A small steering actuator (50,000 a year) needs a floor between its motor and its gears, clamped by 2 mm screws at x ±17.8, y ±7.7 between a 40.3 x 20.2 mm case (walls 1.25) and, 3.8 mm higher, a cover with 1.1 mm walls. Measured from the middle of its underside, it carries at x = -10.5 a motor (pilot 5 x 1, M1.6 screws at y ±5.5) whose 3.84 mm pinion spans z 1.2 to 3.2, and above it a 3.2 x 1.8 mm axle bush, flange seat at z 5.4, inside a turning gear hollowed to 8.6 mm. At x = -1.2 come a 3.6 x 1.35 mm bush and a 15.96 mm wheel at z 1.75 to 2.75, which meshes with the motor; at x = 10 a bearing's 6 x 3.5 mm inner ring from z 3.7, loaded with 260 N, over a potentiometer with a 4.4 mm pilot, a 3 mm shaft passing up through the ring, and 1.7 mm screws at y ±6.8.

Every seat stands along one axis, so I mould the deck in PA6-GF30 in a two-plate tool, with 0.6° of draft. The tray's inner walls, screw posts, hub, ribs and screw bosses get it too, up to 0.025 mm a side: standing straight, up to 2.4 mm high, they would drag on the tool. The walls thicken toward the floor, so the lips that enter the cover stay joined to them right up to the rim. Only the seats, the motor's screw holes and the 0.8 mm lips underneath stay straight. The floor is 1.4 mm thick. A 7 mm tower covers the motor pinion and fits inside the hollow gear. The wheel's well, 8.15 mm in radius, is open from above and cuts into the tower; the pinion's bore is open from below. Where they meet, the wheel gets its window without a slide. The boss for the upper bush is 4.85 mm across, just under the bore, so the pin from below also forms its underside.

The bearing sits on a hollow post with six crush ribs that take up moulding scatter. At 260 N the post bends with about 23 MPa (260 × 1.75 / 19.5), and 1.8 mm ribs brace its foot. Lips 0.85 mm thick enter the cover and the case and line up the stack.

The part in FreeCAD (millimetres):

```python
"""Gear deck. Only its rim shows. The middle of its underside is at z = 20, not 0."""

import math

import FreeCAD as App
import Part
from FreeCAD import Vector

LENGTH = 40.3
WIDTH = 20.2
CORNER_R = 1.0
SEAM = 0.1  # chamfer on the rims
Z_DECK = 20.0
Z_TOP = 23.8
WALL = 1.2
DRAFT = 0.6
LEAD_IN, SMALL_CHAMFER = 0.3, 0.15
PLASTIC_PRESS = 0.03  # in a moulded seat; a knurl or crush ribs take up the moulding's scatter
CRUSH_RIBS, CRUSH_R, CRUSH_PRESS = 6, 0.4, 0.1
LIP_T, LIP_H = 0.85, 0.8  # lips that locate one section in the next
LIP_PLAY = 0.05  # in a moulding
BAY_PLAY = 0.1  # in the case below, which is extruded
SCREW_X, SCREW_Y = 17.8, 7.7
SCREW_CLEAR_D = 2.2
POST_R = 2.0
SCREW_PLACES = [(sx * SCREW_X, sy * SCREW_Y) for sx in (-1, 1) for sy in (-1, 1)]
STAGE_1 = (0.3, 10, 52)
STAGE_3 = (0.3, 12, 50)
STAGE_4 = (0.4, 13, 43)
END_PLAY = 0.05


def centre_distance(stage):
    return stage[0] * (stage[1] + stage[2]) / 2


X_OUTPUT = 10.0
X_CENTRE = X_OUTPUT - centre_distance(STAGE_4)
X_OUTER = X_CENTRE - centre_distance(STAGE_3)
X_MOTOR = X_CENTRE - centre_distance(STAGE_1)
BUSH_D = 3.6
BUSH_FLANGE_H = 0.3
BUSH_SEAT_D = BUSH_D - PLASTIC_PRESS
TOWER_BUSH = (3.2, 1.8, BUSH_FLANGE_H)
DECK_T = 1.4
Z_FLOOR = Z_DECK + DECK_T
WELL_R = 8.15  # room for the first wheel
TOWER_D, Z_TOWER_ROOM, Z_TOWER = 7.0, 23.5, 25.0
TOWER_BOSS_D, Z_TOWER_BOSS = 4.85, 25.4
COLLAR_D, HUB_D = 7.2, 9.4
BRACE_T, Z_BRACE, BRACE_ANGLES = 1.8, 23.4, (-90, -45, 0, 45, 90)  # ribs round the bearing post
DECK_LIPS = [(-11.5, 6.0), (11.6, 6.8)]  # middle and length along the side walls
END_LIP_Y, END_LIP_L = 4.0, 2.6
UNDER_LIP_X, UNDER_LIP_L = 3.0, 8.0
LOWER_BEARING = (6.0, 13.0, 3.5, 0.7)
Z_LOWER = 23.7
COVER_WALL = 1.1
MOTOR_PILOT_D = 5.0
MOTOR_SCREW_Y = 5.5
MOTOR_SCREW_CLEAR_D = 1.8
CASE_WALL = 1.25
POT_PILOT_D, POT_PILOT_H = 4.4, 0.6
POT_SCREW_Y = 6.8
POT_SCREW_PILOT_D = 1.35
POT_BOSS_D = 3.6
POT_SHAFT_CLEAR_D = 3.15
LEAN = math.tan(math.radians(DRAFT))


def rounded_outline(z, inset):
    """The deck's outline at height z, moved in by inset."""
    x, y = LENGTH / 2 - CORNER_R, WIDTH / 2 - CORNER_R
    corners = [(x, y, 0), (-x, y, 90), (-x, -y, 180), (x, -y, 270)]
    arcs = [
        Part.makeCircle(CORNER_R - inset, Vector(cx, cy, z), Vector(0, 0, 1), a, a + 90)
        for cx, cy, a in corners
    ]
    edges = []
    for i, arc in enumerate(arcs):
        start = arcs[i - 1].Vertexes[-1].Point
        edges += [Part.makeLine(start, arc.Vertexes[0].Point), arc]
    return Part.Wire(edges)


def rectangle(x, y, z, length, width):
    dx, dy = length / 2, width / 2
    return Part.makePolygon([
        Vector(x - dx, y - dy, z),
        Vector(x + dx, y - dy, z),
        Vector(x + dx, y + dy, z),
        Vector(x - dx, y + dy, z),
        Vector(x - dx, y - dy, z),
    ])


def drafted_box(x, y, z, length, width, height):
    """A box that narrows away from z; a negative height goes down."""
    inset = abs(height) * LEAN
    return Part.makeLoft([
        rectangle(x, y, z, length, width),
        rectangle(x, y, z + height, length - 2 * inset, width - 2 * inset),
    ], True, True)


def drafted_disc(x, y, z, radius, height):
    """A round boss that narrows upwards."""
    return Part.makeCone(radius, radius - height * LEAN, height, Vector(x, y, z))


def drafted_hole(x, y, z, radius, height):
    """A round cutter that widens upwards."""
    return Part.makeCone(radius, radius + height * LEAN, height, Vector(x, y, z))


def countersunk_hole(x, z, radius, depth):
    """Cutters of a hole down from z, with a small chamfer at its mouth."""
    return [
        Part.makeCylinder(radius, depth, Vector(x, 0, z - depth)),
        Part.makeCone(radius, radius + SMALL_CHAMFER, SMALL_CHAMFER, Vector(x, 0, z - SMALL_CHAMFER)),
    ]


def pot_boss_outline(side, z, radius):
    """Round the potentiometer's screw, and straight from there into the side wall."""
    y, y_end = side * POT_SCREW_Y, side * (WIDTH - WALL) / 2
    a, b = Vector(X_OUTPUT - radius, y, z), Vector(X_OUTPUT + radius, y, z)
    arc = Part.Arc(a, Vector(X_OUTPUT, y - side * radius, z), b).toShape()
    sides = Part.makePolygon([b, Vector(b.x, y_end, z), Vector(a.x, y_end, z), a])
    return Part.Wire([arc] + sides.Edges)


def pinion_room():
    """The inside of the deck's tower, which also centres the motor's pilot.."""
    return drafted_disc(X_MOTOR, 0, Z_DECK, (MOTOR_PILOT_D + LIP_PLAY) / 2, Z_TOWER_ROOM - Z_DECK)


lip_x, lip_y = [size / 2 - COVER_WALL - LIP_PLAY - LIP_T / 2 for size in (LENGTH, WIDTH)]
bay_x, bay_y = [size / 2 - CASE_WALL - BAY_PLAY - LIP_T / 2 for size in (LENGTH, WIDTH)]
pot_screws = [(X_OUTPUT, side * POT_SCREW_Y) for side in (-1, 1)]

deck_h = Z_TOP - Z_DECK
deck = Part.makeLoft([
    rounded_outline(Z_DECK, 0),
    rounded_outline(Z_TOP - SEAM, (deck_h - SEAM) * LEAN),
    rounded_outline(Z_TOP, deck_h * LEAN + SEAM),
], True, True)

# Tray, sized at the rim so that the lips stay joined to its walls
deck = deck.cut(drafted_box(0, 0, Z_TOP, LENGTH - 2 * WALL, WIDTH - 2 * WALL, Z_FLOOR - Z_TOP))

# Screw posts
posts = [drafted_disc(x, y, Z_FLOOR, POST_R, Z_TOP - Z_FLOOR) for x, y in SCREW_PLACES]
deck = deck.fuse(posts).removeSplitter()

# Hub and braces of the bearing post, each with its own draft
brace_h = Z_BRACE - Z_FLOOR
braces = [drafted_disc(X_OUTPUT, 0, Z_FLOOR, HUB_D / 2, brace_h)]
inside = Part.makeBox(
    LENGTH - WALL, WIDTH - WALL, brace_h,
    Vector(-(LENGTH - WALL) / 2, -(WIDTH - WALL) / 2, Z_FLOOR),
)
for angle in BRACE_ANGLES:
    brace = drafted_box(WIDTH / 2, 0, Z_FLOOR, WIDTH, BRACE_T, brace_h)
    brace.rotate(Vector(0, 0, 0), Vector(0, 0, 1), angle)
    brace.translate(Vector(X_OUTPUT, 0, 0))
    braces.append(brace.common(inside))

# Bosses of the potentiometer's screws
for side in (-1, 1):
    braces.append(Part.makeLoft([
        pot_boss_outline(side, Z_FLOOR, POT_BOSS_D / 2),
        pot_boss_outline(side, Z_BRACE, POT_BOSS_D / 2 - brace_h * LEAN),
    ], True, True))
for brace in braces:
    deck = deck.fuse(brace)
deck = deck.removeSplitter()

# Lips into the top cover
z_lip = Z_TOP + LIP_H
lips = []
for side in (-1, 1):
    for x, length in DECK_LIPS:
        lips.append(drafted_box(x, side * lip_y, Z_FLOOR, length, LIP_T, z_lip - Z_FLOOR))
    for y in (-END_LIP_Y, END_LIP_Y):
        lips.append(drafted_box(side * lip_x, y, Z_FLOOR, LIP_T, END_LIP_L, z_lip - Z_FLOOR))
for lip in lips:
    top_edges = [e for e in lip.Edges if e.CenterOfMass.z > z_lip - 0.01]
    deck = deck.fuse(lip.makeChamfer(SMALL_CHAMFER, top_edges))

# Lips into the centre case
for x, y, length, width in [
    (UNDER_LIP_X, -bay_y, UNDER_LIP_L, LIP_T),
    (UNDER_LIP_X, bay_y, UNDER_LIP_L, LIP_T),
    (bay_x, 0, LIP_T, UNDER_LIP_L),
]:
    lip = Part.makeBox(length, width, LIP_H, Vector(x - length / 2, y - width / 2, Z_DECK - LIP_H))
    low_edges = [e for e in lip.Edges if e.CenterOfMass.z < Z_DECK - LIP_H + 0.01]
    deck = deck.fuse(lip.makeChamfer(SMALL_CHAMFER, low_edges))
deck = deck.removeSplitter()

# Tower over the motor pinion, and the hollow post of the lower bearing
deck = deck.fuse(drafted_disc(X_MOTOR, 0, Z_FLOOR, TOWER_D / 2, Z_TOWER - Z_FLOOR))
deck = deck.fuse(drafted_disc(X_OUTPUT, 0, Z_FLOOR, COLLAR_D / 2, Z_LOWER - Z_FLOOR))
post_h = LOWER_BEARING[2] - SEAM
post = Part.makeCylinder(LOWER_BEARING[0] / 2, post_h, Vector(X_OUTPUT, 0, Z_LOWER))
post = post.makeChamfer(LEAD_IN, [e for e in post.Edges if e.CenterOfMass.z > Z_LOWER + post_h - 0.01])
rib_place_r = (LOWER_BEARING[0] + CRUSH_PRESS) / 2 - CRUSH_R
for i in range(CRUSH_RIBS):
    angle = math.radians(90 + i * 360 / CRUSH_RIBS)
    place = Vector(X_OUTPUT + rib_place_r * math.cos(angle), rib_place_r * math.sin(angle), Z_LOWER)
    post = post.fuse(Part.makeCylinder(CRUSH_R, LOWER_BEARING[2] - 2 * LEAD_IN, place))
deck = deck.fuse(post).removeSplitter()

# The first wheel's well opens the tower's side
deck = deck.cut(drafted_hole(X_CENTRE, 0, Z_FLOOR, WELL_R, Z_TOWER - Z_FLOOR))
deck = deck.cut(pinion_room())
boss = drafted_disc(X_OUTER, 0, Z_TOWER_ROOM, TOWER_BOSS_D / 2, Z_TOWER_BOSS - Z_TOWER_ROOM)
deck = deck.fuse(boss).removeSplitter()
tower_seat_r = (TOWER_BUSH[0] - PLASTIC_PRESS) / 2
holes = countersunk_hole(X_OUTER, Z_TOWER_BOSS, tower_seat_r, Z_TOWER_BOSS - Z_TOWER_ROOM)

# Through holes
holes += [drafted_hole(x, y, Z_DECK, SCREW_CLEAR_D / 2, deck_h) for x, y in SCREW_PLACES]
holes += [drafted_hole(x, y, Z_DECK, POT_SCREW_PILOT_D / 2, deck_h) for x, y in pot_screws]
shaft_h = Z_LOWER + LOWER_BEARING[2] - Z_DECK
holes.append(drafted_disc(X_OUTPUT, 0, Z_DECK, POT_SHAFT_CLEAR_D / 2 + shaft_h * LEAN, shaft_h))
holes.append(Part.makeCylinder(
    (POT_PILOT_D + LIP_PLAY) / 2, POT_PILOT_H + END_PLAY, Vector(X_OUTPUT, 0, Z_DECK)
))
holes += countersunk_hole(X_CENTRE, Z_FLOOR, BUSH_SEAT_D / 2, DECK_T)
for side in (-1, 1):
    holes.append(Part.makeCylinder(
        MOTOR_SCREW_CLEAR_D / 2, DECK_T, Vector(X_MOTOR, side * MOTOR_SCREW_Y, Z_DECK)
    ))
for hole in holes:
    deck = deck.cut(hole)

result = deck.removeSplitter()
Part.show(result)
```
